Carry heat from a memory chip and a radio chip to the metal plate above them, in a drone's video unit. Together with the parts round them they give off about 1.6 W.

Datum is the board's centre, on its top face. Both chips are 1.0 mm high and lie round (9.3, -1). The plate's underside is flat at 2.0 mm, with a 2.5 mm hole at (9, 0), and ends at x 17. Another chip, with its own heat path, ends at x -0.5.

The plate is screwed down at its corners, so whatever fills the gap must give way without bending it or loading the solder balls. The camera's lens shares this air and must not fog. The part should stay on the plate when that is lifted off. Yearly quantity: 30,000.

The gap is 1.0 mm and varies with solder height, so a soft filler suits better than a hard block. I use ceramic-filled EPDM sheet with its own adhesive. It is free of silicone, whose vapour could settle on the lens.

The pad is 1.25 mm thick and is squeezed to 1.0 mm. That 20% keeps it in contact over both chips without pushing hard on the plate.

One piece, 15 x 8 mm, spans both chips, so there is only one to place. Centred at (9.3, -1), it runs from x 1.8 to 16.8: 0.2 mm inside the plate's end and 2.3 mm from the neighbouring chip. A steel-rule die cuts it, with 0.6 mm corners.

The model, in CadQuery:

```python
"""Radio thermal pad, drawn unsqueezed about its own centre, with the face toward the chips on z = 0.

From the board's datum, that centre is at (9.3, -1), and the upper face sticks to the plate at z = 2.0.
"""

import cadquery as cq

PAD_R = 0.6
RADIO_PAD = (15, 8, 1.25)


def sheet_pad(length, width, thickness):
    return (
        cq.Workplane("XY")
        .rect(length, width)
        .extrude(thickness)
        .edges("|Z")
        .fillet(PAD_R)
    )


result = sheet_pad(*RADIO_PAD)
```
